A spray rod on a drone hangs from a hinge and folds up by hand. Design the head that joins the rod to the hinge.

Datum: the pivot; z along the rod, rod downward; x outward along the drone's arm; y along the pivot.

1. The hinge's fork is 25.2 mm wide inside and has a friction washer, 26 x 1.6 mm, on each side. The bolt is M6, and springs press the stack with 2,000 N.
2. The fork has a flat stop 19 mm above the pivot. Resting on it, the rod must lean 4° inward. From there it folds inward by 86°. The stop ends 42 mm inboard of the pivot; from 48 to 74 mm inboard the fork's underside is 25 mm above the pivot. The fork's sides end 15 mm below the pivot and 15 mm inboard of it.
3. The rod is a carbon tube, 22 mm outside and 20 inside. Its wall is drilled to match the head: 4.2 mm for an M4 key screw and 7 mm for the cable.
4. A 4.8 mm cable comes up inside the rod and must leave on the +y side, above the rod's lower half.
5. The hinge slips at 7 N m, the most the joint sees.
6. Rain and crop chemicals.

Yearly need: 1,600.

Most of this part is round and solid, with walls up to 13 mm. Moulded, such sections would sink and hold voids, so I turn it from black acetal bar and mill the head. The washers load it with only 2,000 / 500 = 4 MPa. PA6 is tougher, but it swells: damp air alone would add about 0.7%, or 0.15 mm, to the 22 mm tongue, and rain would add more. The fork has no room for that, so the hinge would stiffen past 7 N m. Acetal grows by about 0.2%, or 0.04 mm, even when soaked, and the springs take that up. It bonds poorly, so the socket is roughened before the rod is glued in, and the key screw can hold the rod alone. Even if its tip bears on only half of the tube's 1 mm wall, at a cautious 100 MPa it holds 4 x 0.5 x 100 = 200 N, and the rod with its atomizer weighs about 5 N. Nylon washers also grip acetal less than nylon, so the hinge's slip must be measured again with this pair.

The head is milled to a 22 mm tongue, which fills the fork between its washers. Its top is a heel cut at 4°, so it lies flat on the stop when the rod leans inward. The inboard corner is rounded to about 19 mm, which lets the head roll past the stop as the rod folds.

The rod is bonded 44 mm deep in a 22.25 mm bore. A 48 mm collar round the socket gives an M4 key screw 13 mm of thread beside the tube. The cable leaves through a 7 mm hole that climbs outward at 30°, so it bends gently. Rain and spray would run down the cable into the rod through the 1.1 mm gap round it, so the gap is filled with silicone sealant once the cable is in. Silicone too grips smooth acetal poorly, so the hole is roughened first. The collar is plain: no tie, ring or clip sits on it, so a groove would only cost a cut on every part.

The model, in CadQuery:

```python
"""Rod knuckle, of black acetal bar."""

import math
import cadquery as cq


def sin(degrees):
    return math.sin(math.radians(degrees))


def cos(degrees):
    return math.cos(math.radians(degrees))


def tan(degrees):
    return math.tan(math.radians(degrees))


ROD_LEAN = 4
FORK_FLOOR = 19
KNUCKLE_D, KNUCKLE_TONGUE, KNUCKLE_R, KNUCKLE_SHOULDER, KNUCKLE_END, COLLAR = 36, 22, 18, -20, -94, (48, -58, -86)
UPPER_ROD = (22, 20, -50, -320)
ROD_ENTRY, ROD_ENTRY_D, ROD_SCREW_Z = -86, 7, -66


def knuckle_profile():
    """From the rod's end up."""
    r, (collar, top, bottom) = KNUCKLE_D / 2, COLLAR
    return [(0, KNUCKLE_END), (r - 3, KNUCKLE_END), (r - 2, KNUCKLE_END + 1), (r - 2, bottom), (collar / 2 - 2, bottom), (collar / 2, bottom + 2),
            (collar / 2, top - 2), (collar / 2 - 2, top), (r + 3, top), (r + 3, top + 6), (r, top + 8), (r, FORK_FLOOR + 2), (0, FORK_FLOOR + 2)]


def knuckle_head():
    """The tongue seen along its bolt: round inboard, with a heel that lies on the fork's floor when the rod is down."""
    floor, r = FORK_FLOOR / cos(ROD_LEAN), COLLAR[0] / 2 + 1
    inboard, crown = -KNUCKLE_R - 0.5, floor - (KNUCKLE_R + 0.5) * tan(ROD_LEAN)
    return (
        cq.Workplane("XZ")
        .polyline([(-r, KNUCKLE_END), (r, KNUCKLE_END), (r, floor + r * tan(ROD_LEAN)),
                   (inboard, crown), (inboard, KNUCKLE_SHOULDER), (-r, KNUCKLE_SHOULDER)])
        .close()
        .extrude(COLLAR[0], both=True)
        .edges(cq.selectors.NearestToPointSelector((inboard, 0, crown)))
        .fillet(KNUCKLE_R + 1)
    )


knuckle = (
    cq.Workplane("XZ")
    .polyline(knuckle_profile())
    .close()
    .revolve(360, (0, 0, 0), (0, 1, 0))
    .intersect(knuckle_head())
)

# the flats of the tongue
cheek_y = (KNUCKLE_TONGUE / 2 + KNUCKLE_D) / 2
cheeks = (
    cq.Workplane("XY", origin=(0, 0, KNUCKLE_SHOULDER))
    .pushPoints([(0, cheek_y), (0, -cheek_y)])
    .rect(2 * KNUCKLE_D, KNUCKLE_D - KNUCKLE_TONGUE / 2)
    .extrude(KNUCKLE_D - KNUCKLE_SHOULDER)
)

# the rod's seat, with the drill's point
seat_r = (UPPER_ROD[0] + 0.25) / 2
knuckle_seat = (
    cq.Workplane("XZ")
    .polyline([(0, KNUCKLE_END), (seat_r, KNUCKLE_END), (seat_r, UPPER_ROD[2]), (0, UPPER_ROD[2] + seat_r / tan(59))])
    .close()
    .revolve(360, (0, 0, 0), (0, 1, 0))
)

bolt_hole = cq.Workplane("XZ").circle(6.2 / 2).extrude(KNUCKLE_TONGUE, both=True)

# M4, through the collar's wall
rod_key = (
    cq.Workplane("XZ", origin=(0, 13.5 - COLLAR[0] / 2, ROD_SCREW_Z))
    .circle(4 / 2)
    .extrude(13.5 + 0.5)
)

# filled with silicone sealant round the cable
inlet_y = COLLAR[0] / 2 + 4
rod_inlet = (
    cq.Workplane(cq.Plane(origin=(0, inlet_y, ROD_ENTRY + inlet_y * tan(30)), xDir=(1, 0, 0), normal=(0, -cos(30), -sin(30))))
    .circle(ROD_ENTRY_D / 2)
    .extrude(27)
)

result = knuckle.cut(cheeks).cut(knuckle_seat).cut(bolt_hole).cut(rod_key).cut(rod_inlet)
```
